Wires and two air hoses pass through a steel tube in a robot's rolling forearm. They twist by 190° each way as it rolls. The tube's ends are sawn, and each needs a mouth that won't cut them.

- Tube: 20 mm outside, 18 mm bore.
- At the front, 4 mm of the tube stand out of its shaft, inside a bore of 36 mm.
- At the rear, the tube ends 5.5 mm beyond a fixed plate, against which it turns.
- The harness, about 10 mm thick, leaves at a slant and rubs on the mouth in every cycle.
- It must stay on without screws, and the same part should fit both ends.
- Dry, no grease.
- Two per robot, 1,600 a year.

Rubbing without grease calls for a slippery plastic, and acetal turns cleanly from rod. At 1,600 small rings a year a lathe does the job without a mould.

The bush grips 4 mm of the tube, all that the front end offers. At the rear that leaves 1.5 mm to the fixed plate. Its seat is 19.7 mm on a 20 mm tube, so it is pressed on. A seat of 19.9 mm would hold too lightly to be sure that it stays: stock tube may measure only 19.9 mm, and when both are 40 °C warmer, the acetal has outgrown the steel by 0.07 mm. The narrower seat keeps 0.13 mm of press on the thinnest tube when warm, and stretches the bush by 2% on the thickest, 20.1 mm, which acetal bears.

Inside, the throat is 17.6 mm, slightly narrower than the tube's bore. The sawn edge thus lies behind plastic, and the harness can't touch it. From there the mouth opens in two bevels to 22.6 mm over its last 4 mm, so that a slanting hose bends over blunt corners. The outside is 25 mm, well within the 36 mm bore, and the whole bush is 9 mm long.

The model, in CadQuery:

```python
"""Guard bush. Hides a sawn end of the guard tube from the wires."""

import cadquery as cq

GUARD_D = 20
GUARD_BORE = 18
BUSH_D, BUSH_GRIP, BUSH_L = 25, 4, 9  # bell mouth on each end of the guard tube


def guard_bush_profile():
    r, seat, throat = BUSH_D / 2, GUARD_D / 2 - 0.15, GUARD_BORE / 2 - 0.2  # the seat grips the thinnest stock tube, warm too
    top = BUSH_L - BUSH_GRIP
    return [
        (r - 0.3, -BUSH_GRIP),
        (r, 0.3 - BUSH_GRIP),
        (r, top - 0.3),
        (r - 0.3, top),
        (throat + 2.5, top),
        (throat + 1, top - 1),
        (throat, 1),
        (throat, 0),
        (seat, 0),
        (seat, 0.3 - BUSH_GRIP),
        (seat + 0.3, -BUSH_GRIP),
    ]


profile = guard_bush_profile()

result = cq.Workplane("XZ").polyline(profile).close().revolve(360, (0, 0, 0), (0, 1, 0))
```
